The hydraulic power pack of a battery-powered carrier stands in a bay with the battery and the cabinet beside it. Oil that leaks from the pack must not spread over the bay's floor.

Requirements:
- The pack has a flat base of 330 x 740 mm, 8 mm thick, and weighs 71 kg.
- It stands on four buffers of natural rubber, 40 mm in diameter and 30 high. Their M8 studs screw into the bay's floor on a rectangle of 280 x 680 mm, through this part.
- Catch drips from fittings all round the base, and hold at least 10 L, half of the tank.
- Room on the floor: 450 x 900 mm.
- It must be oil-tight at the seams and resist hydraulic oil.
- Six a year, without press tools.

Six a year rules out a drawn tray, so this one is folded. A 2 mm sheet of S235 is laser-cut with relieved corners, its four edges are folded up, and the corners are welded shut before coating. Walls no longer than their bends would leave a gap of 5.7 mm between their inner edges at each corner, too wide to weld oil-tight in 2 mm sheet. So each wall runs on by 3.5 mm at both ends, above the bend: that leaves a gap of 0.7 mm to weld, and a small relief at its foot to fill over a copper bar.

At 420 x 860 mm it reaches 45 mm beyond the pack's base at the sides and 60 mm at the ends. The rim is 40 mm high. Inside, 416 x 856 x 38 mm is 13.5 L. The pack's base dips 8 mm below the rim and takes 2 L of that, and the buffers a little, so about 11.4 L remains.

Four 9 mm holes on 280 x 680 let the buffers' studs through to the floor. The buffers press on the sheet round them, which closes the holes against drips, though by that alone a full tray could seep there. A tray that seeps does not hold its 10 L, so each buffer is bedded on a ring of oil-resistant sealant round its hole. Natural rubber also swells and softens in hydraulic oil, so the buffers' designer is asked for nitrile rubber instead, in the same size of 40 x 30 mm and with the same M8 studs. The weight of the pack passes straight through the sheet, so 2 mm is enough.

CAD program (OpenSCAD, mm):

```openscad
// Drip tray.

$fn = 96;

CLEAR_8 = 9;
TRAY = [420, 860, 40];
TRAY_T = 2;
WALL_RUN_ON = 3.5;  // at both ends of each wall, above its bend
PACK_FEET = [280, 680];
eps = 0.01;

// An upright section with its two bottom corners rounded.
module trough(width, bottom, top, r) {
    hull() {
        for (i = [-1, 1])
            translate([i * (width / 2 - r), bottom + r])
                circle(r);
        translate([-width / 2, top - 1])
            square([width, 1]);
    }
}

// The section of a bent sheet; inside radii are one thickness.
module folded(across, depth, t) {
    difference() {
        trough(across, 0, depth, 2 * t);
        trough(across - 2 * t, t, depth + eps, t);
    }
}

// A sheet on z = 0 with its four edges folded up, relieved at the corners.
module pan(width, height, depth, t) {
    rotate([90, 0, 0])
        linear_extrude(height - 6 * t, center = true)
            folded(width, depth, t);
    rotate([90, 0, 90])
        linear_extrude(width - 6 * t, center = true)
            folded(height, depth, t);
}

// A wall standing on z = 0, centred in x and y.
module wall(x, y, z) {
    translate([-x / 2, -y / 2, 0])
        cube([x, y, z]);
}

// Its corners are welded shut
module tray() {
    bend = 2 * TRAY_T;
    short = 2 * (3 * TRAY_T - WALL_RUN_ON);

    difference() {
        union() {
            pan(TRAY[0], TRAY[1], TRAY[2], TRAY_T);
            for (i = [-1, 1]) {
                translate([i * (TRAY[0] - TRAY_T) / 2, 0, bend])
                    wall(TRAY_T, TRAY[1] - short, TRAY[2] - bend);
                translate([0, i * (TRAY[1] - TRAY_T) / 2, bend])
                    wall(TRAY[0] - short, TRAY_T, TRAY[2] - bend);
            }
        }
        // each buffer is bedded on a ring of sealant round its hole
        for (i = [-1, 1], j = [-1, 1])
            translate([i * PACK_FEET[0] / 2, j * PACK_FEET[1] / 2, -eps])
                cylinder(d = CLEAR_8, h = TRAY_T + 2 * eps);
    }
}

tray();
```
